Wearers of a suction-held bathing leg need a plug that seals the socket, lets trapped air out, and comes out in wet fingers.

- Heights count outward from the socket's outer pad. The thigh rests 6 mm below it.
- The plug fits a fixed seat: a 24 mm bore, a step 1.5 mm up, a groove of 34 mm from there to 4.4 mm, and a lip of 32.4 mm bore up to 6.5 mm.
- It is sealed by a silicone ring, 20 mm bore and 2.5 mm cord.
- It holds a one-way air valve: a silicone disc 11.7 mm across and 2 mm thick, a spring 5 mm across, and a vented lid, M16 x 1 and 9 mm long. Skin must not be sucked into the air's way.
- The thigh pushes outward with up to 28 N. That must not release the plug, but a light pinch must.
- Soap, pool and sea water; used daily.
- 300 a year.

The plug needs springs that never rust, so they are cut from its own material. Acetal bends repeatedly without cracking and slides well. The body is turned from rod, and the rest is milled.

A 23.9 mm body carries the ring in a groove 20 mm across, and a 32 mm neck lands on the seat's step. The 42 mm knob has four notches for wet fingers. Slots 3 mm wide free two opposite lobes as wings, 1.5 mm thick at the neck. Each wing keeps a hump of the turned barb, 0.8 mm high, which catches 0.6 mm under the lip. The barb's top is square, so an outward push doesn't cam it free, and its lower side slopes for pushing in. Pinching the two lobes draws both barbs clear.

Air enters by a 3 mm hole, too narrow for skin, and widens to 7 mm under the disc. The disc seats 2 mm below the pad in a 12 mm chamber, which the M16 lid closes flush. Between that thread and the slots, 3.5 mm of wall remains.

The model, in FreeCAD:

```python
"""Valve insert."""

import math

import FreeCAD as App
import Part
from FreeCAD import Vector

LEAD_IN = 0.5
SEAL_SLOPE = 30  # degrees between the barb's lower side and the plug's axis
FINE_PITCH = 1
INSERT_L = 6  # seat and insert end level with the inner wall
VALVE_BORE = 24
VALVE_STEP = 1.5
VALVE_PLAY = 0.1
INSERT_NECK_D = 32
INSERT_SEAL_AT = -2.5
INSERT_GROOVE_D = 20
INSERT_GROOVE_W = 3.3
WING_T, WING_SLOT_W, WING_FLOOR = 1.5, 3, 1
WING_FROM = 40
WING_TO = -60
BARB_H = 0.8
BARB_TOP = 4.2
BARB_TURN = 18
BARB_R = 8
KNOB_D, KNOB_UNDER, KNOB_TOP, KNOB_R, KNOB_NOTCH_D, KNOB_NOTCH_L, KNOB_NOTCHES = 42, 9, 15, 3, 8, 4.8, 4
AIR_HOLE_D = 7
AIR_CHAMBER_D = 12
AIR_SEAT = -2
AIR_INLET_D, AIR_INLET_L = 3, 2  # too narrow to draw the skin in
LID_THREAD_D = 16
LID_L = 9


def tan(degrees):
    return math.tan(math.radians(degrees))


NOTCH_TURN = 180 / KNOB_NOTCHES
WING_TURNS = (0, 180)


def at(turn, out, aside=0):
    """The point that lies out along the direction turn, and aside to its left."""
    return App.Rotation(Vector(0, 0, 1), turn).multVec(Vector(out, aside, 0))


def line(start, end):
    return Part.LineSegment(start, end).toShape()


def arc(start, middle, end):
    return Part.Arc(start, middle, end).toShape()


def prism(edges, bottom, top):
    """A flat outline, drawn at z = 0, as a solid from bottom to top."""
    face = Part.Face(Part.Wire(edges))
    face.translate(Vector(0, 0, bottom))
    return face.extrude(Vector(0, 0, top - bottom))


def turned(points):
    """A turned piece with half its section through points (radius, z); a third number is the radius of the arc that leads there."""
    edges = []
    for first, second in zip(points, points[1:] + points[:1]):
        start, end = Vector(first[0], 0, first[1]), Vector(second[0], 0, second[1])
        if len(second) > 2:
            chord = end - start
            outward = Vector(chord.z, 0, -chord.x).normalize()
            rise = second[2] - math.sqrt(second[2] ** 2 - (chord.Length / 2) ** 2)
            edges.append(arc(start, (start + end) * 0.5 + outward * rise, end))
        else:
            edges.append(line(start, end))
    return Part.Face(Part.Wire(edges)).revolve(Vector(0, 0, 0), Vector(0, 0, 1), 360)


def seal_groove(d, z, width, depth):
    """An O-ring's groove in a piston that runs in a bore d."""
    return turned([(d / 2 - depth, z - width / 2), (d, z - width / 2), (d, z + width / 2), (d / 2 - depth, z + width / 2)])


def insert_outside():
    """As it is turned, with the barb all round."""
    r, neck, knob = (VALVE_BORE - VALVE_PLAY) / 2, INSERT_NECK_D / 2, KNOB_D / 2
    barb = [(neck + BARB_H, VALVE_STEP + BARB_H / tan(SEAL_SLOPE)), (neck + BARB_H, BARB_TOP), (neck, BARB_TOP)]
    return [(r - LEAD_IN, -INSERT_L), (r, LEAD_IN - INSERT_L), (r, VALVE_STEP), (neck, VALVE_STEP), *barb, (neck, KNOB_UNDER),
            (knob - 1, KNOB_UNDER), (knob, KNOB_UNDER + 1), (knob, KNOB_TOP - KNOB_R), (knob - KNOB_R, KNOB_TOP, KNOB_R)]


def barbs_outline():
    """The neck from above, with what is left of the turned barb: a hump on each wing."""
    neck = INSERT_NECK_D / 2
    out = neck + BARB_H + VALVE_PLAY - BARB_R
    lean = math.degrees(math.acos((neck - BARB_R) / out))  # from the hump's middle to where its flanks touch
    edges = []
    for turn in WING_TURNS:
        way = turn + BARB_TURN
        hump, opposite = at(way, out), at(way + 180, out)
        start, end = way + lean, way + 180 - lean
        hump_end = hump + at(start, BARB_R)
        edges += [
            arc(hump + at(way - lean, BARB_R), hump + at(way, BARB_R), hump_end),
            line(hump_end, at(start, neck)),
            arc(at(start, neck), at(way + 90, neck), at(end, neck)),
            line(at(end, neck), opposite + at(end, BARB_R)),
        ]
    return edges


def knob_notch(turn):
    """A round-ended notch, open to the outside of the knob."""
    r = KNOB_NOTCH_D / 2
    inner = KNOB_D / 2 - KNOB_NOTCH_L
    outer = KNOB_D / 2 + KNOB_NOTCH_L
    left, right = at(turn, inner + r, r), at(turn, inner + r, -r)
    return [
        arc(left, at(turn, inner), right),
        line(right, at(turn, outer, -r)),
        line(at(turn, outer, -r), at(turn, outer, r)),
        line(at(turn, outer, r), left),
    ]


def wing_slot(turn):
    """The slot that frees a wing: in from one notch, and round to beyond the next."""
    half = WING_SLOT_W / 2
    r, start, end = INSERT_NECK_D / 2 - WING_T - half, turn + WING_FROM, turn + WING_TO
    inner, outer, mouth = r - half, r + half, KNOB_D / 2 + half
    middle = (start + end) / 2
    bend = at(start, r, half)
    corner = at(start, math.sqrt(outer ** 2 - half ** 2), -half)
    return [
        line(at(start, mouth, half), bend),
        arc(bend, at(start, r - half * math.sqrt(0.5), half * math.sqrt(0.5)), at(start, inner)),
        arc(at(start, inner), at(middle, inner), at(end, inner)),
        arc(at(end, inner), at(end, r, -half), at(end, outer)),
        arc(at(end, outer), at(middle, outer), corner),
        line(corner, at(start, mouth, -half)),
        line(at(start, mouth, -half), at(start, mouth, half)),
    ]


valve_insert = turned([(0, -INSERT_L), *insert_outside(), (0, KNOB_TOP)])
valve_insert = valve_insert.cut(seal_groove(VALVE_BORE, INSERT_SEAL_AT, INSERT_GROOVE_W, (VALVE_BORE - INSERT_GROOVE_D) / 2))

for d, depth in ((AIR_INLET_D, KNOB_TOP + INSERT_L),
                 (AIR_HOLE_D, KNOB_TOP + INSERT_L - AIR_INLET_L), (AIR_CHAMBER_D, KNOB_TOP - AIR_SEAT),
                 (LID_THREAD_D - FINE_PITCH, LID_L), (LID_THREAD_D, LID_L - 1.5 * FINE_PITCH)):
    valve_insert = valve_insert.cut(Part.makeCylinder(d / 2, depth, Vector(0, 0, KNOB_TOP - depth)))

for k in range(KNOB_NOTCHES):
    valve_insert = valve_insert.cut(prism(knob_notch(NOTCH_TURN + k * 360 / KNOB_NOTCHES), KNOB_UNDER, KNOB_TOP))

around = Part.makeCylinder(KNOB_D / 2, BARB_TOP - VALVE_STEP, Vector(0, 0, VALVE_STEP))
valve_insert = valve_insert.cut(around.cut(prism(barbs_outline(), VALVE_STEP, BARB_TOP)))

for turn in WING_TURNS:
    valve_insert = valve_insert.cut(prism(wing_slot(turn), WING_FLOOR, KNOB_TOP))

result = valve_insert.removeSplitter()
Part.show(result)
```
